- Seals a round lead where it leaves the underside of a waterproof housing. Datum: the inner face of the exit hole, on the lead's axis.
- Lead: 3.0 mm across, smooth jacket.
- Exit hole: 4.3 mm across, 0.8 mm long, with a 0.1 mm chamfer inside.
- Inside, a pocket 5.1 mm wide; a flat metal ferrule on the lead comes to rest 0.5 mm above the datum.
- The housing's cover is slid along the lead, over this part, when it is closed.
- The lead may be pulled and bent by hand. IP67, salt air, −30 to +60 °C.
- 1,500 a year.

The gap between lead and hole is 0.65 mm all round. A sleeve 4.6 mm outside on the 3 mm lead is 0.8 mm thick, so closing the cover squeezes it by 19% and seals against both jacket and hole. Silicone stays soft at −30 °C, and a piece this small is pressed in a simple two-part mould.

A flange of 4.8 mm rests on the hole's inner edge and keeps the grommet from being drawn out. It is 0.6 mm thick in a 0.5 mm space, so the ferrule presses it down as a second seal.

Outside the hole a 1 mm nose tapers to 3.8 mm. Its tip enters the 4.3 mm hole freely and centres the grommet as the cover comes up.

The model, in build123d:

```python
"""Grommet."""

from build123d import *

CABLE_D = 3
CABLE_BOSS_H = 2
CABLE_SINK_Z = -1.2
GROMMET_D = 4.6
GROMMET_FLANGE_D = 4.8
GROMMET_FLANGE_T = 0.6
GROMMET_NOSE_D = 3.8
GROMMET_NOSE_L = 1


def turned(*profile):
    """A body of revolution about z, from (diameter, z) corners."""
    with BuildPart() as body:
        with BuildSketch(Plane.XZ):
            Polygon(*[(d / 2, z) for d, z in profile], align=None)
        revolve(axis=Axis.Z)
    return body.part


neck = -CABLE_BOSS_H - CABLE_SINK_Z

result = turned((CABLE_D, GROMMET_FLANGE_T), (GROMMET_FLANGE_D, GROMMET_FLANGE_T), (GROMMET_FLANGE_D, 0), (GROMMET_D, 0), (GROMMET_D, neck),
              (GROMMET_NOSE_D, neck - GROMMET_NOSE_L), (CABLE_D, neck - GROMMET_NOSE_L))
```
